Design the post that joins the middle of a quadcopter's body to its roof. Four go into each craft, 1,200 a year.

Measure from the lower plate's upper face. The roof plate's underside is 22 mm above it, and the post must hold that distance. An M3 screw enters 8 mm from below and another 6 mm from above, both on the post's axis.

A plastic frame, 2 mm thick, hangs directly under the roof. Its hole is 4.6 mm across, opened by a 90° countersink to 5 mm on the underside. The post must locate and carry this frame, yet the roof must bear on the post and not on plastic.

The battery on the roof presses with up to 36 N in a hard climb; assume that one post takes it all. Vibration is constant.

A round post with threads on its axis is a lathe part. I turn it from 6061-T6 bar, 5 mm across and 22 mm long, which leaves 1 mm of wall round the M3 threads.

The top steps down to a 4.5 mm spigot, which passes through the plastic frame and meets the roof. A 45° cone, 0.25 mm high, leads from the spigot to the full diameter. The frame's countersink rests on it, so the frame is carried and centred without a separate fastener.

The spigot is the weakest section: 4.5 mm outside and 3 mm inside give 8.8 mm², and 36 N makes 4 MPa. Strength decides nothing here; the thread does.

A 2.5 mm hole runs right through, and each end is tapped 9 mm deep. The 8 mm and 6 mm screws therefore tighten before they reach the end of the thread. A plain thread does not hold them against the vibration, so both are set with medium thread-locker. The lower edge has a 0.2 mm chamfer.

CAD program (CadQuery, mm):

```python
"""Standoff."""

import cadquery as cq

PLATE, ARM_T, ROOM = 2, 4, 28  # thickness of plates and of arms; height from the bottom plate, which lies under the arms, to the roof
M3 = 3
STANDOFF_D = 5
STANDOFF_EDGE = 0.2
SPIGOT_D = 4.5  # the post reaches through the plastic frame to the roof
STANDOFF_TAP = 9
TAP_DRILL = 2.5
STANDOFF_L = ROOM - ARM_T - PLATE  # the post stands on the lower plate, which lies on the arms
STANDOFF_END = [(STANDOFF_D / 2 - STANDOFF_EDGE, 0), (STANDOFF_D / 2, STANDOFF_EDGE)]  # radius, length from the end
SPIGOT_END = [(SPIGOT_D / 2, 0), (SPIGOT_D / 2, PLATE - (STANDOFF_D - SPIGOT_D) / 2), (STANDOFF_D / 2, PLATE)]  # the plastic frame rests on the cone
length = STANDOFF_L
top_end = SPIGOT_END

post = (
    cq.Workplane("XZ")
    .polyline([(0, 0), *STANDOFF_END, *((r, length - z) for r, z in reversed(top_end)), (0, length)])
    .close()
    .revolve(360, (0, 0), (0, 1))
    .faces(">Z").workplane().hole(TAP_DRILL)
    .faces(">Z").workplane().hole(M3, STANDOFF_TAP)
    .faces("<Z").workplane().hole(M3, STANDOFF_TAP)
)

result = post
```
